- Stops a thin tube from being crushed at its pivot. The tube is the swinging stalk of a quadcopter's spray head.
- Tube: aluminium, 35.1 mm bore, 1.5 mm wall, open at the top.
- Pivot: an M6 bolt through 6.2 mm cross holes, 14 mm below the tube's top. It pulls two cheeks against the tube's sides, hard enough for friction to hold the stalk at any angle.
- A stop pin presses on the outside of the tube 14 mm below the pivot, with up to 1.1 kN when the head is knocked.
- Rain and pesticide run in from the top and must not rot or swell the part.
- It should add little mass.
- 800 a year.

A 1.5 mm wall would go oval under the bolt, and the friction that holds the stalk would go with it. Something solid has to fill the bore there.

Acetal is stiff enough to back the wall, hardly takes up water and is half as heavy as aluminium. Stock rod of 34.925 mm leaves 0.175 mm in the 35.1 mm bore: it slides in by hand, and the wall rests on it after closing by less than 0.2 mm. No turning is needed, only a saw cut and one 6.2 mm cross hole. The pivot bolt also keeps the plug in place.

The length is 36 mm, 14 mm up from the hole and 22 mm down. At the top it ends flush with the tube, so no cup is left to hold liquid. At the bottom it runs 8 mm past the line where the stop pin presses. A 28 mm plug, the same both ways, would end on that line: the wall would be backed only above it, and a saw cut 0.5 mm short would leave it bare under the pin's 1.1 kN, where it can dent. The extra 8 mm weighs 11 g. The plug can be put in upside down, but it then stands 8 mm out of the tube, where it shows.

The model, in CadQuery:

```python
"""Stalk plug. It fills the tube where the two cheeks squeeze it. The origin is on the pivot's axis, 14 mm below the tube's top, and z runs up the tube."""

import cadquery as cq

STALK_Z = (-192, 14)
PLUG_D, PLUG_LOW = 34.925, -22  # its lower end runs 8 past the line where the stop pin presses

plug = cq.Workplane("XY", origin=(0, 0, PLUG_LOW)).circle(PLUG_D / 2).extrude(STALK_Z[1] - PLUG_LOW)
bore = cq.Workplane("XZ").circle(6.2 / 2).extrude(PLUG_D, both=True)

result = plug.cut(bore)
```
